Two foam skins, 1.5 mm thick, close to a sharp rear edge on an aircraft's all-moving fin. They need something between them there to glue to.

- The skins' inner faces converge at 4.5° each to the centre plane. Datum: the line where they would meet if there were no glue line, 0.1 mm thick, under each.
- The ribs end 25.1 mm ahead of that line and are up to about 520 mm apart.
- The skins are 3,635 mm long at this edge.
- The fin pivots 914 mm ahead of the datum and has no balance weight, so mass here encourages flutter.
- Air load on the last 25 mm is about 0.2 N between two ribs.
- The edge must stay straight from -60 to +50 °C.
- Six pieces are needed each year.

Light and straight matter more than strong here. Spruce offers both, and a planed strip sawn to length needs no tooling for six a year.

The section is a wedge with the skins' own 4.5° slopes, so both glue faces fit without packing. It begins 25 mm ahead of the datum, just behind the ribs, where it is 3.9 mm thick. It stops 11 mm short of the datum, at 1.7 mm, because a feather edge would split in planing. The skins close the last stretch by themselves.

That leaves 14 mm of glue width on each skin. The strip runs the full 3,635 mm in one piece, so the edge has no joint to kink. It weighs about 65 g. Under 0.2 N between ribs it would sag 1 to 2 mm alone, and less once the skins are glued to it.

The part in CadQuery (millimetres):

```python
"""Fin trailing edge."""

import math
import cadquery as cq

FIN_ROW = 520
ROWS_ABOVE = 6
FIN_TOP = (ROWS_ABOVE + 0.5) * FIN_ROW
TAIL_ARCS = ((14, 110), (100, 20), (550, 10), (2750, 9.5))
TAIL_EDGE = (25, 11)
CLOSING_RIB_T = 2
FIN_SPLIT = 3


def tan(a):
    return math.tan(math.radians(a))


NOTCH = FIN_ROW / 2 - CLOSING_RIB_T  # half the height of a notch in the fin's front, which clears the fuselage's end; heights count from its middle
FIN_HEM = FIN_SPLIT - NOTCH      # where the upper fin's skins end

(_, nose_angle), *arcs = TAIL_ARCS
tail_angle = nose_angle / 2 + sum(angle for _, angle in arcs) - 90
TAIL_EDGE_SECTION = tuple((-at, way * at * tan(tail_angle)) for at, way in zip((*TAIL_EDGE, *TAIL_EDGE[::-1]), (-1, -1, 1, 1)))

# Along z, about its middle.
result = (
    cq.Workplane("XY")
    .polyline(TAIL_EDGE_SECTION)
    .close()
    .extrude((FIN_TOP - FIN_HEM) / 2, both=True)
)
```
